We need the lower half of a plug-in battery case for a small drone, 100,000 a year. Customers slide the 67 g pack in and out by hand and will drop it.

Datum: aircraft's middle, x right, y ahead, z up, mm. The bay's floor is at z 22, its side guides at x ±18.8, and its front stops at y 3, between x 15 and 22 on both sides. The pack enters from the rear and may end at y −78. The upper half of the case meets this one at z 28.

Inside lie two stacked cells, each 34 × 62 × 6.5, centred at y −42.5. An upright board, 34 wide and 0.8 thick, has its front face at y −5. Its blade socket is 13.6 wide and 5.4 high, centred on x 0, z 28. Its USB-C socket is centred on x 12.3, z 28 and needs an opening of 9.2 × 3.5. Both face forward.

Drops decide the material: PC-ABS, which is tough and can be welded to an upper half of the same plastic. With 0.9 mm walls the tray is 37.2 mm wide, which leaves 0.2 mm to each guide and about 0.7 mm beside the cells.

The seam passes through the middle of both sockets, so each half of the case forms half of each window and the mould needs no slide. A blade socket's window with its sill at z 25.3 and upright sides 13.7 mm apart would leave no room under the socket and only 0.05 mm on each side of it, and would lack the draft that frees it from the mould. So the sill lies at z 25.15, 0.15 mm under the socket, and the sides open upward, from 13.8 mm at the sill to 13.9 at the seam, which leaves at least 0.1 mm on each side. The upper half's designer is asked for the same window upside down, with its top edge at z 30.85.

The board stands in a slot 0.96 mm wide, made by two ribs ahead of it and one behind its middle. Four taller keys rise 2 mm above the seam and locate the upper half for welding. Two of them also back the board when the sockets are pushed. Flat on flat, an ultrasonic weld melts unevenly and may open in a drop, so a ridge 0.3 mm high and 0.35 wide, which narrows to a 0.05 mm tip, runs along the rim's middle all round and stops 0.1 mm short of each window. It melts into a film under 0.07 mm thick across the 0.9 mm rim; the upper half's rim stays flat.

The lower front edge slopes up 1.6 mm over 2.6 mm, so that the pack finds its way in. Long inside corners have a 0.5 mm radius against cracking.

The part in CadQuery (millimetres):

```python
"""Battery tray."""

import math
import cadquery as cq

WALL = 1
FLOOR_Z = 21
COVE = 0.5
PACK = [(18.6, 3, 2), (18.6, -75.4, 2), (13, -77.3, 8)]
PACK_Z, PACK_SEAM_Z, PACK_TOP, PACK_WALL = FLOOR_Z + WALL, 28, 40.1, 0.9
NOSE_RISE = 1.6
NOSE_RUN = 2.6
PACK_BOARD_Y = -5
PACK_BOARD_T = 0.8
PACK_RIB_X = 15.4
PACK_KEYS = [(16.7, -8.4, 2.6, 5), (-16.7, -8.4, 2.6, 5), (0, -76, 8, 1.8), (-11.5, 1.8, 5, 1.8)]  # x, y, width, length; the first two back the board
BLADES = 5
BLADE_PITCH = 2.5
USB_X = 12.3
SOCKET_WINDOW_W = BLADES * BLADE_PITCH + 1.4  # at the seam
RIDGE_W, RIDGE_TIP, RIDGE_H = 0.35, 0.05, 0.3  # the rim's ridge, for welding


def whole(half):
    """An outline from its right half."""
    return [*[(-x, y) for x, y, _ in half], *[(x, y) for x, y, _ in half[::-1]]]


corners = whole(PACK)
PACK_OUTLINE = (
    cq.Sketch()
    .polygon([*corners, corners[0]])
    .vertices("<Y")
    .fillet(PACK[2][2])
    .reset()
    .vertices(">X or <X")
    .fillet(PACK[0][2])
    .reset()
    .wires()
    .val()
)


def outline(z, inset=0):
    """The battery case's outline at z, drawn in by inset."""
    wire = PACK_OUTLINE.moved(cq.Location((0, 0, z)))
    drawn = cq.Workplane("XY", origin=(0, 0, z)).add(wire).toPending()
    return drawn.offset2D(-inset) if inset else drawn


def pack_half(inset=0):
    """The battery case from its seam to its bottom, or the room in it. Its nose slopes to lead it in."""
    half = outline(PACK_SEAM_Z, inset).extrude(PACK_Z + inset - PACK_SEAM_Z, taper=0.6)
    if not inset:
        half = half.faces("<Z").edges().fillet(1)
    slope = cq.Plane(
        origin=(0, PACK[0][1] - NOSE_RUN, PACK_Z),
        xDir=(1, 0, 0),
        normal=(0, NOSE_RISE, -NOSE_RUN),
    )
    nose = cq.Workplane(slope).workplane(offset=-inset).rect(50, 50).extrude(10)
    return half.cut(nose)


def pack_room():
    """The room in the tray, with its corners rounded but for its mouth."""
    return (
        pack_half(PACK_WALL)
        .edges()
        .filter(lambda e: e.BoundingBox().zmax < PACK_SEAM_Z - 1)
        .fillet(COVE)
    )


def board_ribs(reach):
    """The ribs that hold the protection board's lower edge in a slot: two ahead of it as far as reach, and one behind its middle."""
    ahead, behind = PACK_BOARD_Y + 0.08, PACK_BOARD_Y - PACK_BOARD_T - 0.08
    front = (
        cq.Workplane("XY", origin=(0, 0, PACK_Z))
        .pushPoints([(PACK_RIB_X - 1.2, ahead + 4), (1.2 - PACK_RIB_X, ahead + 4)])
        .rect(1.1, 8)
        .extrude(reach - PACK_Z, taper=0.6)
    )
    back = (
        cq.Workplane("XY", origin=(0, behind - 2.5, PACK_Z))
        .rect(1.2, 5)
        .extrude(PACK_SEAM_Z - 0.5 - PACK_Z, taper=0.6)
    )
    return front.union(back).intersect(pack_half(PACK_WALL / 2))


def socket_window():
    """The tray's half of the blade socket's window, which opens toward the seam to leave the mould."""
    return (
        cq.Workplane("XY", origin=(0, PACK[0][1] - 0.5, PACK_SEAM_Z))
        .rect(SOCKET_WINDOW_W, 2)
        .extrude(-2.85, taper=1)
    )


def usb_window():
    """USB-C, 9.2 x 3.5."""
    return (
        cq.Workplane("XZ", origin=(USB_X, PACK[0][1], PACK_SEAM_Z))
        .slot2D(9.2, 3.5)
        .extrude(1.5, both=True)
    )


def weld_ridge():
    """The ridge along the middle of the rim, which melts as the lid is welded on. It stops 0.1 short of the windows."""
    middle, top = PACK_WALL / 2, PACK_SEAM_Z + RIDGE_H
    lean = math.degrees(math.atan((RIDGE_W - RIDGE_TIP) / 2 / RIDGE_H))
    ridge = outline(PACK_SEAM_Z, middle - RIDGE_W / 2).extrude(RIDGE_H, taper=lean)
    ridge = ridge.cut(outline(top, middle + RIDGE_TIP / 2).extrude(-RIDGE_H, taper=lean))
    for x, width in ((0, SOCKET_WINDOW_W), (USB_X, 9.2)):
        ridge = ridge.cut(
            cq.Workplane("XY", origin=(x, PACK[0][1] - 0.5, PACK_SEAM_Z)).box(width + 0.2, 2, 2)
        )
    return ridge


tray = pack_half().cut(pack_room()).cut(socket_window()).cut(usb_window())
tray = tray.union(board_ribs(PACK_SEAM_Z - 2))

in_tray = pack_half(0.1)
in_lid = outline(PACK_SEAM_Z, PACK_WALL + 0.05).extrude(PACK_TOP - PACK_SEAM_Z, taper=0.6)
for x, y, width, length in PACK_KEYS:  # they locate the lid for welding
    rib = (
        cq.Workplane("XY", origin=(x, y, PACK_Z + PACK_WALL))
        .rect(width, length)
        .extrude(PACK_SEAM_Z + 2 - PACK_Z - PACK_WALL, taper=0.6)
    )
    tray = tray.union(rib.intersect(in_tray)).union(rib.intersect(in_lid))

result = tray.union(weld_ridge())
```
